- The crane's shackle picks up a vacuum panel lifter here, and can be moved so that the panel hangs true.
- Datum: z = 0 on the roof; y runs to the back. The roof spans y = −130 to 70.
- A 6 mm rear arch, 42 mm high, stands at y = 70 to 76 and is notched for this part. Stiffening ribs flank it up to y = −26.
- Shackle: 27 mm jaw, 19 mm bolt, eyes 38 mm across, 60 mm from bolt to bow.
- Centre of mass: y ≈ 10 with 400 kg flat; upright ≈ 110 empty, 245 with 100 kg and 295 with 200 kg, then about 560 mm below the bolt.
- The hang must be within 5° of true.
- Load: 5.2 kN flat, 3.2 kN upright.
- Outdoors; 120 a year.

The centre of mass wanders by almost 300 mm, so one eye cannot serve. I use a long plate with a row of holes, reaching back through the arch.

The plate is 25 mm thick, which leaves 1 mm each side in the shackle's jaw. The holes are 20 mm, at y = 4 and 48, then five from 104 to 268 in steps of 41. The hole at 104 keeps the shackle's eye 9 mm behind the arch, clear of its weld. Half a step is about 2° of lean; the last hole leaves 27 mm, or under 3°, at 200 kg.

The overhang governs strength. At the hole behind the arch, 3,240 N × 164 mm / 11,200 mm³ = 47 MPa, low for S355. Holes sit 38 mm above the roof, so the eyes clear it by 19 mm. The outline is laser-cut; the holes are drilled, which leaves no hardened skin where the bolt bears.

CAD program (build123d, mm):

```python
"""Lifting lug. Stands on the roof, and reaches back through the rear arch over an upright load. It is welded to the roof and the ribs, and to the arch on its back only, clear of the shackle.

Drawn lying down: x is the brief's y, y is the height above the roof, and z is the plate's thickness."""

from build123d import *

RIB_BACK = -26
RIB_LOW = 17
EYE_T, EYE_HOLE, EYE_H, EYE_R = 25, 20, 38, 22  # lifting lug
EYE_Y, EYE_FRONT, EYE_HEEL = 48, -75, 100
EYE_FIRST, EYE_BEHIND, EYE_STEP = 4, 104, 41  # behind the rear arch, the shackle's eyes clear the arch and its weld
EYES = [EYE_FIRST, EYE_Y, *[EYE_BEHIND + k * EYE_STEP for k in range(5)]]  # the first hangs a flat panel level, the last an upright one of 200 kg within 3° of plumb

end, top = EYES[-1], EYE_H + EYE_R
with BuildPart() as lug:
    with BuildSketch() as outline:
        with BuildLine():
            edge = Polyline((end, top), (RIB_BACK, top), (EYE_FRONT, RIB_LOW), (EYE_FRONT, 0), (EYE_HEEL, 0), (end, EYE_H - EYE_R))
            ThreePointArc(edge @ 1, (end + EYE_R, EYE_H), edge @ 0)
        make_face()
        fillet([v for v in outline.vertices() if abs(v.X - RIB_BACK) < 0.01], EYE_R)
    extrude(amount=EYE_T, dir=(0, 0, 1))
    with Locations(*[(y, EYE_H) for y in EYES]):
        Hole(EYE_HOLE / 2)

result = lug.part
```
